- This is the main hinge pin between the column and boom of an 800 kg glazing robot; 60 are needed a year.
- Measured from the middle of the hinge, two boom plates hold it in 40.2 mm holes, from 70 to 79.5 mm on each side.
- Between them the column turns on the pin through two bronze bushes, 40 mm bore. Their bodies lie from 29.5 to 64.5 mm on each side.
- The pin must stay still in the boom plates, so that only the bushes wear.
- A retaining strip, 19 wide and 4.8 thick, is screwed to one plate's outer face with M8, 40 mm from the pin's axis. It has a second 9 mm hole over the pin.
- It goes in from that side and must come out again for service.
- Load: up to 59 kN on one bush, when the boom lifts a pane slewed to one side. Swing 67°, slow, outdoors.

With 59 kN on one bush, the lever from the bush's middle to the plate's middle is 27.8 mm. That makes at most 1,640 N·m, or about 260 MPa in a 40 mm pin. Strength, wear and rust together decide the material. I use 42CrMo4, turned, hardened, ground and chromed to 39.95 mm, so it slides through the bushes.

The strip does two jobs. A slot 19.2 mm wide and 4 mm deep crosses the pin's end, and the strip lies in it, so the pin can't turn or slide out. The slot's floor is level with the plate's outer face, and a blind M8 thread, 14 mm deep, takes the strip's second screw. That thread also takes a puller.

From the slot's floor the pin runs 159.1 mm, flush with the far plate; the lips add 4. A 2 mm chamfer on the far end finds its way through both bushes. The slotted end has 1 mm.

CAD program (OpenSCAD, mm):

```openscad
// Pivot pin. The origin lies on its axis at the slot's floor, 79.5 mm from the middle of the hinge; z points out of the slotted end.

$fn = 96;

T10 = 9.53;
PIN_PLAY = 0.05;  // taken off a pin that runs in a bush
LEAD = 1;  // lead-in chamfer
FLAG_W = 19;
PIN_THREAD = 14;
FLAG_SLOT = FLAG_W + 0.2;  // across the end of a hinge pin: the retaining strip lies in it and keeps it from turning
PIN_LIP = 4;
PIVOT_D = 40;
OUTER = 70;  // half width of the boom's outer tube; the boom plates lie against its sides
CHEEK_X = OUTER + T10;
PITCH = 1.25;  // M8
eps = 0.01;

d = PIVOT_D;
length = 2 * CHEEK_X;
r = (d - PIN_PLAY) / 2;

// A tapped hole from the origin down z, with the drill's run-out below it.
module blind_thread(d, pitch, depth) {
    core = (d - pitch) / 2;
    bottom = depth + 3 * pitch;
    rotate_extrude()
        polygon([
            [0, eps], [d / 2, eps], [d / 2, -depth], [core, -depth],
            [core, -bottom], [0, -bottom - 0.6 * core]
        ]);
}

difference() {
    rotate_extrude()
        polygon([
            [0, -length], [r - 2 * LEAD, -length], [r, 2 * LEAD - length],
            [r, PIN_LIP - LEAD], [r - LEAD, PIN_LIP], [0, PIN_LIP]
        ]);
    translate([-d, -FLAG_SLOT / 2, 0])
        cube([2 * d, FLAG_SLOT, PIN_LIP + eps]);
    blind_thread(8, PITCH, PIN_THREAD);
}
```
